When a spring-lifted print head swings up, a rubber buffer stops it; this part lies under a turntable and holds four such buffers, which stand up through 31 mm holes in the turntable. It is clamped between the turntable and a 95 mm square flange bearing, with M10 bolts on a 70 mm square and two 5 mm pins 42 mm either side of the axis. The bearing's inner ring, 33.7 mm across, must turn clear. The buffers stand 62 mm from the axis, opposite the middles of the square's sides, on M8 studs. Bolt heads 18 mm across hang under the turntable on the diagonals, at 53 mm along both axes. A released empty head may strike one buffer with an estimated 6 kN, downward. One per press makes 1,000 a year.

A round plate wide enough for the buffers would foul the bolt heads on the diagonals. The plate is therefore a cross: a 95 mm square that matches the bearing, with four tongues 36 mm wide reaching 78 mm out. Its rounded corners pass the bolt heads by 4 mm.

Each tongue is a short cantilever, since the buffer stands 14.5 mm beyond the bearing's edge. In 8 mm S235 the estimated 6 kN gives about 195 MPa near the root, where 4 mm fillets widen the tongue. That is under yield by a modest margin, so the blow has to be tested.

The buffer holes are tapped M8, which lets each buffer be raised a little to set the stop. A 42 mm centre hole clears the bearing's inner ring. The plate is laser-cut, drilled, tapped and coated with its seats masked. Its two pin holes are left until assembly: the bearings above and below are trued on a mandrel, and the holes are then drilled through bearings, turntable and plate together.

The part in CadQuery (millimetres):

```python
"""Stop plate. Lies between the turntable and the bearing under it; its four tongues carry the buffers."""

import math
import cadquery as cq

PLATE = 8
DOWEL_D = 5
UNIT_SIDE = 95
UNIT_BOLTS = 70
UNIT_CLEAR = 42
UNIT_DOWELS = [(-42, 0), (42, 0)]
UP_STOP_X = 62
STOP_PLATE_L, STOP_PLATE_W = 156, 36
UNIT_HOLES = [(x * UNIT_BOLTS / 2, y * UNIT_BOLTS / 2) for x in (-1, 1) for y in (-1, 1)]


def turntable(disc, bore, holes, dowels=()):
    """Makes the holes in a plate that is bolted to a bearing. holes: those of one quarter, as (diameter, places); those of 8 are tapped."""
    disc = disc.faces(">Z").workplane(origin=(0, 0, 0)).hole(bore)
    disc = disc.faces(">Z").workplane(origin=(0, 0, 0)).pushPoints(UNIT_HOLES).hole(11)
    for d, places in holes:
        for x, y in places:
            disc = (
                disc.faces(">Z")
                .workplane(origin=(0, 0, 0))
                .polarArray(math.hypot(x, y), math.degrees(math.atan2(y, x)), 360, 4)
                .hole(d)
            )
    if dowels:
        disc = disc.faces(">Z").workplane(origin=(0, 0, 0)).pushPoints(dowels).hole(DOWEL_D)
    return disc


cross = (
    cq.Workplane("XY")
    .rect(UNIT_SIDE, UNIT_SIDE)
    .extrude(PLATE)
    .edges("|Z")
    .fillet((UNIT_SIDE - UNIT_BOLTS) / 2)
)
for length, width in ((STOP_PLATE_L, STOP_PLATE_W), (STOP_PLATE_W, STOP_PLATE_L)):
    cross = cross.union(
        cq.Workplane("XY").rect(length, width).extrude(PLATE).edges("|Z").fillet(8)
    )


def inner_corner(edge):
    near, far = sorted((abs(edge.Center().x), abs(edge.Center().y)))
    return abs(near - STOP_PLATE_W / 2) < 1e-4 and abs(far - UNIT_SIDE / 2) < 1e-4


cross = cross.edges("|Z").filter(inner_corner).fillet(4)

result = turntable(cross, UNIT_CLEAR, [(8, [(UP_STOP_X, 0)])], UNIT_DOWELS)
```
